The control box of a robot needs a removable front, so that a fitter can reach the drives. The box is 400 mm wide outside, with 2 mm sides and floor, and 350 mm high to the seam of its lid.

Datum: x from the middle, y inward from the front edges of the sides, z up from the floor's underside. A tongue of the lid hangs 12 mm into the box at y = 0.5 to 2.5, x = ±195. M4 latch screws come through both sides at y = 20, z = 288 and 302, and can hold the front too. An upright inside has M5 threads at x = ±138, z = 24, y = 0.

A 140 mm fan with a 170 mm square filter sits behind the front at x = -34, z = 222, on four M4 screws 124.5 mm apart. Warm air must leave beside it. Fingers stay out. 300 a year.

Six screws can hold this front without any hinge: two at the foot, and the four latch screws that are there anyway. For those it needs side flanges, so it is a 2 mm DC01 sheet, laser-cut and bent along both edges.

The flanges go between the box's sides and reach 34 mm inward. They measure 395 mm over all, which leaves 0.5 mm each side. At 396 mm, exactly the room between the sides, there would be no play for bends and paint. Their reach takes the latch screws at 20 mm with room for weld nuts, and stiffens the sheet. Through latch, side, play and flange, 8 mm screws would reach only 1.5 mm into these 3.5 mm nuts, so the box's designer is asked for M4 x 10 at the two front latches, which fill them. The flanges start 6 mm up, clear of the floor and its bends. Inside they are 391 mm apart, 0.5 mm clear of the lid's tongue each side, but at their inside radius of 2 mm the bends would foul it by 0.1 mm. So the flanges and their bends end at z = 335, 3 mm below the tongue. Above them a gap of 4.5 x 15 mm stays open at each corner, too narrow for a finger.

The laser cuts all air openings in the same run. The fan gets five rings of 7 mm slots with a cross of spokes. Eighteen slots of 72 x 6 mm let the warm air out. They end at z = 134, just below the filter, so that they do not bypass it. The foot holes are 6.6 mm for M5, which allows for the tolerance of the bends.

The model, in FreeCAD:

```python
"""Box front. Two screws hold its foot, and the screws of the front latches its flanges."""

import math
import FreeCAD as App
import Part
from FreeCAD import Vector

X, Y, Z = Vector(1, 0, 0), Vector(0, 1, 0), Vector(0, 0, 1)
CLEAR = {4: 4.5, 6: 6.6}
NUT_HOLE = 6
SHEET = 2
BOX_HALF = 200
BOX_Y = (-345, 111)
BOX_HEIGHT = 350
FAN_HOLES = 124.5
FAN_Z = 222
FRONT_FAN_X = -34
VENT_X, VENT_Z, VENT = (-131, 0, 131), [51 + 16 * k for k in range(6)], (72, 6)
FRONT_SCREWS = [(-138, 24), (138, 24)]
FRONT_FLANGE = 36  # the front comes off for work on the drives
FRONT_PLAY = 0.5  # on each side, for bends and paint
FLANGE_TOP = 335  # flanges and bends end below the lid's tongue
LATCH_Y = (-325, 91)
LATCH_SCREWS = (-62, -48)


def holes(points, way, d, depth):
    return [Part.makeCylinder(d / 2, depth, Vector(*p), way) for p in points]


def flange(a, b, out, up, height, t):
    """A wall bent up from the edge a-b of a sheet's outer face."""
    a, b = Vector(*a), Vector(*b)

    def spot(u, v):
        return a + out * u + up * v

    k = math.sqrt(0.5)
    edges = [
        Part.Arc(spot(0, 0), spot(2 * t * k, 2 * t * (1 - k)), spot(2 * t, 2 * t)).toShape(),
        Part.makeLine(spot(2 * t, 2 * t), spot(2 * t, height)),
        Part.makeLine(spot(2 * t, height), spot(t, height)),
        Part.makeLine(spot(t, height), spot(t, 2 * t)),
        Part.Arc(spot(t, 2 * t), spot(t * k, t * (2 - k)), spot(0, t)).toShape(),
        Part.makeLine(spot(0, t), spot(0, 0)),
    ]
    return Part.Face(Part.Wire(edges)).extrude(b - a)


def slot(x, z, length, width):
    r = width / 2
    u = length / 2 - r
    edges = [
        Part.makeLine(Vector(x - u, 0, z - r), Vector(x + u, 0, z - r)),
        Part.Arc(Vector(x + u, 0, z - r), Vector(x + u + r, 0, z), Vector(x + u, 0, z + r)).toShape(),
        Part.makeLine(Vector(x + u, 0, z + r), Vector(x - u, 0, z + r)),
        Part.Arc(Vector(x - u, 0, z + r), Vector(x - u - r, 0, z), Vector(x - u, 0, z - r)).toShape(),
    ]
    return Part.Face(Part.Wire(edges)).extrude(Y * -SHEET)


def facing_y(points, y, at=(0, 0)):
    return [(at[0] + x, y, at[1] + z) for x, z in points]


FAN_SCREWS = [(a * FAN_HOLES / 2, b * FAN_HOLES / 2) for a in (-1, 1) for b in (-1, 1)]


def grille(x, z):
    """Five rings of slots with a cross of spokes, and the fan's screw holes."""
    centre = Vector(x, 0, z)
    spokes = [
        Part.makeBox(6, SHEET, 170, Vector(x - 3, -SHEET, z - 85)),
        Part.makeBox(170, SHEET, 6, Vector(x - 85, -SHEET, z - 3)),
    ]
    slots = []
    for radius in range(80, 20, -13):
        ring = Part.makeCylinder(radius, SHEET, centre, Y * -1)
        ring = ring.cut(Part.makeCylinder(radius - 7, SHEET, centre, Y * -1))
        for spoke in spokes:
            ring = ring.cut(spoke)
        slots += ring.Solids
    return slots + holes(facing_y(FAN_SCREWS, 0, (x, z)), Y * -1, CLEAR[4], SHEET)


half = BOX_HALF - SHEET - FRONT_PLAY
width = 2 * (half - 2 * SHEET)
part = Part.makeBox(width, SHEET, BOX_HEIGHT, Vector(-width / 2, -SHEET, 0))
flanges = []
for s in (-1, 1):
    a, b = [(s * (half - 2 * SHEET), -SHEET, z) for z in (3 * SHEET, FLANGE_TOP)]
    flanges.append(flange(a, b, X * s, Y, FRONT_FLANGE, SHEET))
part = part.multiFuse(flanges).removeSplitter()

cuts = holes([(-half, LATCH_Y[0] - BOX_Y[0], BOX_HEIGHT + z) for z in LATCH_SCREWS], X, NUT_HOLE, 2 * half)
cuts += grille(FRONT_FAN_X, FAN_Z)
cuts += [slot(x, z, *VENT) for x in VENT_X for z in VENT_Z]
cuts += holes(facing_y(FRONT_SCREWS, 0), Y * -1, CLEAR[6], SHEET)

result = part.cut(cuts)
Part.show(result)
```
